In a right-angle gearbox this gear takes the drive from a seven-tooth pinion on the motor and turns a 20 mm layshaft 3.43 times slower, at about 880 rpm and up to 27 N m, in oil. Taking the point where the pinion's axis passes the layshaft's as datum, the axes are square and 14 mm apart, the pinion's teeth reach from 36 to 24.5 mm from the layshaft's axis, and the gear has to fill the shaft from a shoulder at 6 mm to a bearing at 29 mm, measured along the layshaft away from the pinion's axis. The shaft has a 6 mm key, the housing leaves a radius of 41 mm, and 1,500 gears are needed a year.

The ratio and the seven-tooth pinion give 24 teeth. Since the axes miss each other by 14 mm, the pair is a hypoid with curved teeth. Their face runs from 27.5 to 37.5 mm radius, so at the 33.5 mm reference radius the force is 27 / 0.0335 ≈ 800 N.

The blank is turned from 16MnCr5 and the tooth gaps are milled, which needs no special gear machine at this number. Each flank is part of a plain cone, so it is easy to define and measure. The teeth are then case-hardened against the sliding of a hypoid.

Inside the teeth a dish goes down to 16 mm from the datum. The gaps open into it, so the cutter runs out freely and the pinion's end has room. Behind the roots 4.7 mm of steel is left at the chamfered outer edge, and more further in.

The 34 mm hub is 23 mm long and spans shoulder to bearing, so nothing else locates the gear. It is pressed on by 0.03 mm, and the key secures the torque.

CAD program (build123d, mm):

```python
"""Bevel wheel. The origin is the brief's datum and z runs along the layshaft; the wheel lies below 0, from -6 to -29, with its teeth looking up."""

import cmath
from functools import cache
from math import asin, degrees, radians, tan
from build123d import *

MOTOR_Y = 96
OFFSET = 14  # from the layshaft's axis to the pinion's, toward +y
BEVEL_WHEEL_TEETH = 24
TOE_R, MEAN_R, HEEL_R = 27.5, 33.5, 37.5  # the wheel's face
MEAN_DEPTH, CONE = 14, 20  # pitch cone: below the pinion's axis at the mean radius, and its slope
ADDENDUM = 1.6
DEDENDUM = 2.8
TOE_DROP = 0.35
GAP_ANGLE, CUTTER_R = 8.2, 35
FLANKS = {1: (15, 30), -1: (30, 17)}  # concave and convex flank: spiral angle, and lean from the wheel's axis
BEVEL_Y = 102
LAY_REAR_Y = 125
LAY_SEAT = 20
BEVEL_HUB_D = 34
BEVEL_KEY = (6, 6, 20, 3.5)


def figure(corners, plane=Plane.XY):
    """A polygon through corners (u, v, edge): an edge above 0 is a chamfer, below 0 a radius."""
    with BuildSketch(plane) as sketch:
        Polygon(*[corner[:2] for corner in corners], align=None)
        for u, v, *edge in corners:
            if edge:
                vertex = sketch.vertices().sort_by_distance((u, v, 0))[0]
                chamfer(vertex, edge[0]) if edge[0] > 0 else fillet(vertex, -edge[0])
    return sketch.sketch


def section(outline):
    """The half section of a round piece, from corners (diameter, z, edge)."""
    return figure([(d / 2, *rest) for d, *rest in outline], Plane.XZ)


def xy(point):
    return point.real, point.imag


def keyway_top(d, key):
    return d / 2 - key[3] + key[1] + 0.3


def keyway(d, key, z):
    """The keyway in a hub, on its +x side, as a sketch at z."""
    with BuildSketch(Plane.XY.offset(z)) as way:
        Rectangle(keyway_top(d, key), key[0] + 0.02, align=(Align.MIN, Align.CENTER))
    return way.sketch


def pitch_cone(r):
    return -MEAN_DEPTH - (r - MEAN_R) * tan(radians(CONE))


GAP_AT = 180 - degrees(asin(OFFSET / (MEAN_R + MEAN_DEPTH * tan(radians(CONE)))))


@cache
def flank_centre(side):
    """Each flank of the wheel is a cone about an upright axis through this point."""
    way = cmath.rect(1, radians(GAP_AT + side * GAP_ANGLE / 2))
    return way * (MEAN_R - 1j * CUTTER_R * cmath.rect(1, -radians(FLANKS[side][0])))


def flank_radius(side, z):
    return CUTTER_R + side * (z + MEAN_DEPTH) * tan(radians(FLANKS[side][1]))


BEVEL_NOSE_Z, DISH_Z, BEVEL_BACK_Z, BEVEL_HUB_Z = MOTOR_Y - BEVEL_Y, -16, -24, MOTOR_Y - LAY_REAR_Y
TOE_Z = pitch_cone(TOE_R) + ADDENDUM - TOE_DROP
BEVEL_WHEEL = [
    (LAY_SEAT, BEVEL_HUB_Z, 0.5), (BEVEL_HUB_D, BEVEL_HUB_Z, 0.5), (BEVEL_HUB_D, BEVEL_BACK_Z, -2), (2 * HEEL_R, BEVEL_BACK_Z, 1), (2 * HEEL_R, pitch_cone(HEEL_R) + ADDENDUM),
    (2 * TOE_R, TOE_Z), (BEVEL_HUB_D, TOE_Z), (BEVEL_HUB_D, BEVEL_NOSE_Z, 0.5), (LAY_SEAT, BEVEL_NOSE_Z, 0.5),
]
BEVEL_DISH = [(BEVEL_HUB_D, TOE_Z), (BEVEL_HUB_D, DISH_Z, -1), (2 * TOE_R, DISH_Z, -1), (2 * TOE_R, TOE_Z)]

inner, outer = TOE_R - 1.45, HEEL_R + 1
with BuildPart() as gap:
    zone = [(2 * inner, pitch_cone(inner) - DEDENDUM), (2 * outer, pitch_cone(outer) - DEDENDUM), (2 * outer, pitch_cone(outer) + 2), (2 * inner, pitch_cone(inner) + 2)]
    revolve(section(zone).rotate(Axis.Z, GAP_AT - 25), Axis.Z, 50)
    for side, mode in ((1, Mode.INTERSECT), (-1, Mode.SUBTRACT)):
        with Locations((*xy(flank_centre(side)), -MEAN_DEPTH)):
            Cone(flank_radius(side, -MEAN_DEPTH - 8), flank_radius(side, -MEAN_DEPTH + 8), 16, mode=mode)
with BuildPart() as wheel:
    revolve(section(BEVEL_WHEEL), Axis.Z)
    revolve(section(BEVEL_DISH), Axis.Z, mode=Mode.SUBTRACT)
    with PolarLocations(0, BEVEL_WHEEL_TEETH):  # the roots are drawn flat with sharp corners; they are milled as full radii, clear of the pinion's tips
        add(gap.part, mode=Mode.SUBTRACT)
    extrude(keyway(LAY_SEAT, BEVEL_KEY, BEVEL_HUB_Z), amount=BEVEL_NOSE_Z - BEVEL_HUB_Z, mode=Mode.SUBTRACT)

result = wheel.part
```
